- Holds the fixed lower pivot of a levelling link on a robot's turret.
- Datum: the foot's centre on the turret's vertical side pad. x runs back, z up, y out of the pad.
- The pad takes four M10 screws at x ±22, z ±27, and two 8 mm dowels at x ±22, z 0.
- The pivot axis runs along y at x 48, z 272. The link's eye lies between y -32 and -52.
- The pivot pin turns in two 6902 bearings, 15 x 28 x 7 mm, closed by a 44 mm cap with four M3 screws on a 36 mm circle. The cap's spigot takes the first 3 mm of the bore.
- A spacer 23.5 mm across runs from the inner bearing out through the boss's end to the link's eye. Its collar, 25.4 mm across, stays inside the boss, within 1.2 mm of that bearing.
- Link force: 350 N either way, 25 degrees off vertical; 230 N when nearly level.
- At its rearmost, the robot's arm comes within x -30 at the pivot's height.
- The pivot's place fixes the tool's level, so the post must go back exactly after removal.
- Dusty, indoors. 300 a year.

The link pulls about 50 mm to one side of the post, so the post is bent sideways as well as fore and aft. Ductile iron is stiff, and a sand casting gives foot, stem and boss in one piece.

The foot is 72 x 80 mm and 15 mm thick. Four screws clamp it, and the two dowels bring the pivot back to the same place. The stem is 13 mm thick, and 36 mm wide where it leaves its broad root. There the steep pull gives 317 N x 50 mm / 1014 mm³ = 16 MPa sideways, and roughly 20 MPa in all. The stem bends back toward the pivot and stays behind the swinging arm.

The boss is 45 mm across and 45 mm long, from y 15 to -30, which leaves 2 mm to the link's eye. Its length sets the two bearings 25 mm apart to resist the offset pull. Both seats are bored from the cap's side, down to a 3 mm lip.

CAD program (build123d, mm):

```python
"""Rear post, drawn where it stands on the robot: the foot's centre on the turret's pad lies at x 28, y 92, z 346. The axes run as in the brief."""

import math
from dataclasses import dataclass
from functools import cache
from build123d import *

SHOULDER_OFFSET, SHOULDER_HEIGHT = 165, 440
REAR_SIDE, REAR_ANGLE = 300, 36.5  # from the robot's shoulder axis to the pivot: length, and degrees above level
DRAFT, STOCK, LEAD = 1.1, 2.5, 0.5  # degrees; machining stock; lead-in chamfer
PRESS = 0.03
SEAT_GRIP = 0.012  # of a bearing's ring: k5 on a ground shaft, M6 in a bore
DRILL_POINT = 140
PITCH = {3: 0.5, 4: 0.7, 5: 0.8, 6: 1, 8: 1.25, 10: 1.5, 12: 1.75}
CLEARANCE = {3: 3.4, 4: 4.5, 5: 5.5, 6: 6.6, 8: 9, 10: 11}
DOWEL = (8, 20)
POST_Y, POST_WIDTH, POST_KNEE = (92, 107), 33, (36, 528)
POST_FOOT, POST_FOOT_AT, POST_SCREWS = (72, 80), (28, 346), (44, 54)
BOSS = 45
BOSS_LIP = 3
REAR_BOSS_Y = (107, 62)
LINK_BEARING = (15, 28, 7)
SMALL_CAP_CIRCLE = 36
LARGE_CAP_CIRCLE = 59
COLLAR_ROOM = (26, 1.5)


def every(count, first=0):
    return tuple(first + 360 * k / count for k in range(count))


X, Y, Z = Vector(1, 0, 0), Vector(0, 1, 0), Vector(0, 0, 1)
CUT = Mode.SUBTRACT


def polar(radius, angle):
    return radius * math.cos(math.radians(angle)), radius * math.sin(math.radians(angle))


def on_side(point, y=0):
    return Vector(point[0], y, point[1])


def lean(depth):
    """What the draft takes off a wall of that depth."""
    return abs(depth) * math.tan(math.radians(DRAFT))


REAR_PIN = polar(REAR_SIDE, REAR_ANGLE)
SHOULDER_XZ = (-SHOULDER_OFFSET, SHOULDER_HEIGHT)
SHOULDER = on_side(SHOULDER_XZ)
POST_PIN = SHOULDER + on_side(REAR_PIN)
POST_PIN_XZ = (POST_PIN.X, POST_PIN.Z)


def ring(circle, angles, level=0, centre=(0, 0)):
    """Points on a circle about z."""
    return tuple(Vector(centre[0] + x, centre[1] + y, level) for x, y in (polar(circle / 2, a) for a in angles))


def side_ring(circle, angles, y, centre=(0, 0)):
    """Points on a circle about y."""
    return tuple(Vector(p.X, y, p.Y) for p in ring(circle, angles, 0, centre))


def four(size, centre=(0, 0)):
    return tuple((centre[0] + a * size[0] / 2, centre[1] + b * size[1] / 2) for a, b in ((-1, -1), (1, -1), (1, 1), (-1, 1)))


def facing(point, way, across=None):
    """The place at that point whose z runs along way."""
    return Location(Plane(point, x_dir=across or (Y if abs(way.X) > 0.9 else X - way * way.X), z_dir=way))


def outline(corners):
    """A face in XY through corners (x, y) or (x, y, radius)."""
    points, ends = [Vector(c[0], c[1]) for c in corners], []
    for k, (corner, point) in enumerate(zip(corners, points)):
        back, on = (points[k - 1] - point).normalized(), (points[(k + 1) % len(points)] - point).normalized()
        radius, half = corner[2] if len(corner) > 2 else 0, math.radians(back.get_angle(on)) / 2
        reach = radius / math.tan(half)
        ends.append((point + back * reach, point + (back + on).normalized() * (radius / math.sin(half) - radius), point + on * reach) if radius else (point,))
    edges = []
    for here, then in zip(ends, ends[1:] + ends[:1]):
        if len(here) == 3:
            edges.append(Edge.make_three_point_arc(*here))
        if (then[0] - here[-1]).length > 1e-4:
            edges.append(Edge.make_line(here[-1], then[0]))
    face = Face(Wire(edges))
    return face if face.normal_at().Z > 0 else -face


def rounded_box(size, radius, centre=(0, 0)):
    return outline([(*corner, radius) for corner in four(size, centre)])


def side(y):
    """The plane across y in which side views are drawn, as (x, z)."""
    return Plane.XZ.offset(-y)


def drafted(face, plane, length, edge=0, draft=DRAFT):
    """The face drawn out of its plane by length, leaning in by the draft, with its far edge rounded."""
    solid = Solid.extrude_taper(face, Z * abs(length), draft)
    solid = solid if solid.center().Z > 0 else solid.mirror(Plane.XY)
    if edge:
        solid = solid.fillet(edge, solid.faces().sort_by(Axis.Z)[-1].edges())
    return (solid if length > 0 else solid.mirror(Plane.XY)).moved(Location(plane))


def web(face, span, parting=None, edge=0, draft=DRAFT, mode=Mode.ADD):
    """A cast plate of that side view between two values of y, drafted both ways from the parting."""
    parting = sum(span) / 2 if parting is None else parting
    add(drafted(face, side(parting), parting - span[0], edge, draft).fuse(drafted(face, side(parting), parting - span[1], edge, draft)), mode=mode)


def spin(profile, place=Location(), mode=Mode.ADD, arc=360):
    """Revolves corners (radius, z) or (radius, z, rounding) about the z of a place."""
    return add(Solid.revolve(Plane.XZ * outline(profile), arc, Axis.Z).moved(place), mode=mode)


def blend(part, addition, radius, only=lambda edge: True):
    """Adds a shape to the part in hand, with a fillet where the two meet."""
    before = part.part
    add(addition)
    fillet([edge for edge in new_edges(before, addition, combined=part.part) if only(edge)], radius)


def boss(d, span, parting, centre=(0, 0), edge=0, mode=Mode.ADD):
    """A cast boss along y: d across at its longer end, and widest at the parting."""
    low, high = sorted(span)
    widest = d / 2 + max(lean(parting - low), lean(high - parting))
    wall = [(widest - lean(y - parting), y, edge * (y != parting)) for y in sorted({low, min(max(parting, low), high), high})]
    return spin([(0, low), *wall, (0, high)], facing(on_side(centre), Y), mode)


@dataclass(frozen=True)
class Land:
    """A round face, machined flat; way points into the metal, and inner is a hole that it already has."""
    name: str
    at: Vector
    way: Vector
    d: float
    inner: float = 0
    stock: float = STOCK

    def cutters(self):
        return [Solid.make_cylinder(self.d / 2, self.stock + 1, Plane(self.at, z_dir=-self.way))]


@dataclass(frozen=True)
class Pad:
    """A flat, machined across a cast pad; its size counts along x first."""
    name: str
    at: Vector
    way: Vector
    size: tuple
    stock: float = STOCK

    def cutters(self):
        return [Solid.extrude(rounded_box(self.size, 0), Z * (self.stock + 1)).moved(facing(self.at, -self.way))]


@dataclass(frozen=True)
class Seat:
    """A flat-bottomed bore, opened from a hole of diameter inner, if there is one; a fit is finished to size and has a lead-in."""
    name: str
    at: Vector
    way: Vector
    d: float
    depth: float
    inner: float = 0
    fit: bool = True
    floor: bool = False  # the hole of diameter inner is blind, with stock on its floor
    in_line: bool = False  # a line bore finishes it
    lead: tuple = (LEAD, 45)  # its length, and its angle from the axis

    def cutters(self):
        r, (length, angle) = self.d / 2, self.lead
        mouth = [(r + length * math.tan(math.radians(angle)), 0), (r, length)] if self.fit else [(r, 0)]
        return [Solid.revolve(Plane.XZ * outline([(0, 0), *mouth, (r, self.depth), (0, self.depth)]), 360, Axis.Z).moved(facing(self.at, self.way))]


@dataclass(frozen=True)
class Holes:
    """Drilled, tapped or reamed holes; depth is that of the full size, and sink a counterbore (diameter, depth)."""
    name: str
    points: tuple
    way: Vector
    d: float
    depth: float
    kind: str = "drill"
    sink: tuple = ()
    fine: float = 0
    above: float = 0  # cast metal that may stand over the mouth
    point: float = DRILL_POINT

    @property
    def pitch(self):
        return self.fine or PITCH[self.d]

    @property
    def drill(self):
        if self.kind == "ream":
            return round(self.d) - (0.2 if self.d < 13 else 0.5)
        return round(self.d - self.pitch + 0.01, 1) if self.kind == "tap" else self.d

    @property
    def drilled(self):
        return self.depth + (2 * self.pitch if self.kind == "tap" else 1.5 * (self.kind == "ream"))

    @property
    def tip(self):
        return self.drilled + self.drill / 2 / math.tan(math.radians(self.point / 2))

    def cutters(self):
        r, top = self.d / 2, -self.above
        mouth = [(self.sink[0] / 2, top), (self.sink[0] / 2, self.sink[1]), (r, self.sink[1])] if self.sink else [(r, top)]
        under = [(self.drill / 2, self.depth), (self.drill / 2, self.drilled)] if self.kind != "drill" else []
        cutter = Solid.revolve(Plane.XZ * outline([(0, top), *mouth, (r, self.depth), *under, (0, self.tip)]), 360, Axis.Z)
        return [cutter.moved(facing(point, self.way)) for point in self.points]

    def seats(self, under=0):
        """Where the heads of screws bear, on a piece of thickness under that lies on these holes."""
        return [facing(p + self.way * ((self.sink[1] if self.sink else 0) - under), -self.way) for p in self.points]


def machine(*features):
    for feature in features:
        add(feature.cutters(), mode=CUT)


def cap_holes(large, centre, y, way):
    d, circle, depth = (5, LARGE_CAP_CIRCLE, 12) if large else (3, SMALL_CAP_CIRCLE, 8)
    return Holes("cap screws", side_ring(circle, every(4), y, centre), way, d, depth, "tap")


def dowel_hole(points, way, dowel=DOWEL, tight=False, depth=0):
    """Takes half of a dowel, if no depth is given."""
    return Holes("dowel", tuple(points), way, dowel[0] - PRESS * tight, depth or dowel[1] / 2 + 1, "ream")


def pivot_housing(centre, span):
    """What is cut in a link pivot's boss from the cap's side: face, bearing bore, room for the spacer's collar, lip and screw holes."""
    way, length = Y * math.copysign(1, span[1] - span[0]), abs(span[1] - span[0])
    mouth = on_side(centre, span[0])
    return (Land("cap face", mouth, way, BOSS + 5), Seat("lip", mouth, way, LINK_BEARING[1] - 4, length + 0.5, fit=False),
            Seat("collar room", mouth, way, COLLAR_ROOM[0], length - BOSS_LIP + COLLAR_ROOM[1], fit=False),
            Seat("6902 seat", mouth, way, LINK_BEARING[1] - SEAT_GRIP, length - BOSS_LIP, LINK_BEARING[1] - 4), cap_holes(False, centre, span[0], way))


POST_TAPS = Holes("post screws", tuple(on_side(p, POST_Y[0]) for p in four(POST_SCREWS, POST_FOOT_AT)), -Y, 10, 18, "tap")
POST_DOWEL_XZ = four((POST_SCREWS[0], 0), POST_FOOT_AT)[:2]
POST_DOWELS = dowel_hole((on_side(p, POST_Y[0]) for p in POST_DOWEL_XZ), -Y, tight=True)
POST_HOLES = Holes("post screws", POST_TAPS.points, Y, CLEARANCE[10], POST_Y[1] - POST_Y[0] + 3)
POST_INNER_SIDE = (Pad("foot", on_side(POST_FOOT_AT, POST_Y[0]), Y, (POST_FOOT[0] + 8, POST_FOOT[1] + 8)), POST_HOLES,
                   dowel_hole(POST_DOWELS.points, Y, depth=POST_Y[1] - POST_Y[0] + 3))
POST_OUTER_SIDE = (Pad("screw face", on_side(POST_FOOT_AT, POST_Y[1]), -Y, (POST_FOOT[0] + 8, POST_FOOT[1] + 8)), *pivot_housing(POST_PIN_XZ, REAR_BOSS_Y))
POST_PARTING = sum(POST_Y) / 2


@cache
def post_casting():
    (x, z), (knee, level), half = POST_PIN_XZ, POST_KNEE, POST_WIDTH / 2
    foot, top = POST_FOOT_AT[0], POST_FOOT_AT[1] + POST_FOOT[1] / 2 - 12
    with BuildPart() as post:
        web(outline([(foot - 26, top), (foot + 30, top), (knee + half + 8, top + 70, 150), (knee + half + 5, level, 180), (x + half - 2, z - 8), (x - half, z + 6),
                     (knee - half + 5, level + 8, 210), (knee - half + 5, top + 70, 150)]), (POST_Y[0] + 1, POST_Y[1] - 1), edge=3)
        web(rounded_box(POST_FOOT, 10, POST_FOOT_AT), (POST_Y[0] - STOCK, POST_Y[1] + STOCK))
        blend(post, boss(BOSS - 1, (REAR_BOSS_Y[1], REAR_BOSS_Y[0] + STOCK), POST_PARTING, POST_PIN_XZ, 1.5, mode=Mode.PRIVATE), 3)
    return post.part


with BuildPart() as post:
    add(post_casting())
    machine(*POST_INNER_SIDE, *POST_OUTER_SIDE)

result = post.part
```
